- Holds the two taper roller bearings of a slurry pump's shaft, so that their play can be set on the bench before the shaft goes into the pump.
- Datum: a shoulder in the pump housing, 74 mm in bore; distances run upward.
- Housing bore above it: 85 mm. A circlip's lower face lies at 62.
- Bearings: 30 x 72 x 20.75, outer rings 14 wide, mounted back to back. A shaft collar bears on the lower one at -6; a lock nut presses the upper one at 61.
- Thrust: at most 3 bar on a 204 mm impeller, or 9.8 kN. Speed 2,200 r/min.
- It stands in oil.
- 60 a year.

Back to back, both outer rings press toward the middle, so the cartridge is a sleeve with one land between two seats. Collar and nut are 67 mm apart; less two bearing widths, that leaves a land 25.5 mm wide. With the rollers' slant, the load centres lie about 72 mm apart, which steadies the overhung impeller.

The land has a 62 mm bore and stands 5 mm proud of the seats. Less the ring's rounded corner of 1.5 mm, it offers about 720 mm², so 9.8 kN presses with about 14 MPa.

C45 is turned and bored from bar; both seats are then ground in one chucking, true to the outside. They are 71.975 mm, for a press fit. Oil protects the steel, so it stays bare.

The outside is 84.98 mm, which slides into the housing by hand. At 62 mm long, the cartridge fills the room between shoulder and circlip. The wall round the seats is 6.5 mm.

CAD program (build123d, mm):

```python
"""Bearing cartridge; z runs up the pump's axis, and the housing's shoulder lies at z = 102."""

import math
from build123d import *

LEAD_IN = 0.8
PUMP_BEARING = (30, 72, 20.75)
PUMP_BEARING_Z = (96, 163)
CARTRIDGE_D = 85
CARTRIDGE_Z = (102, 164)
CARTRIDGE_LAND_D = 62
CARTRIDGE_PLAY = 0.02
CUP_TIGHT = 0.025  # N7


def polar(radius, angle, centre=(0, 0)):
    return (centre[0] + radius * math.cos(math.radians(angle)), centre[1] + radius * math.sin(math.radians(angle)))


def heading(a, b):
    return math.degrees(math.atan2(b[1] - a[1], b[0] - a[0]))


def chamfered(section):
    """A half section (r, z); a corner (r, z, c) is chamfered by c."""
    points = []
    for before, corner, after in zip(section[-1:] + section, section, section[1:] + section[:1]):
        if len(corner) == 3:
            points += [polar(corner[2], heading(corner, other), corner) for other in (before, after)]
        else:
            points.append(corner)
    return points


def half_section(section):
    """The face that a round piece is revolved from."""
    with BuildSketch(Plane.XZ) as shape:
        Polygon(*chamfered(section), align=None)
    return shape.sketch


CUP_BACKS = (PUMP_BEARING_Z[0] + PUMP_BEARING[2], PUMP_BEARING_Z[1] - PUMP_BEARING[2])


def bearing_cartridge_section():
    """Both cups are pressed against its middle land; it is set up with the shaft on the bench, and goes into the housing from above."""
    (low, high), r, seat, land = CARTRIDGE_Z, (CARTRIDGE_D - CARTRIDGE_PLAY) / 2, (PUMP_BEARING[1] - CUP_TIGHT) / 2, CARTRIDGE_LAND_D / 2
    return [(seat, low, 0.5), (r, low, LEAD_IN), (r, high, 0.5), (seat, high, 0.5), (seat, CUP_BACKS[1]), (land, CUP_BACKS[1]), (land, CUP_BACKS[0]), (seat, CUP_BACKS[0])]


with BuildPart() as cartridge:
    revolve(half_section(bearing_cartridge_section()), Axis.Z)

result = cartridge.part
```
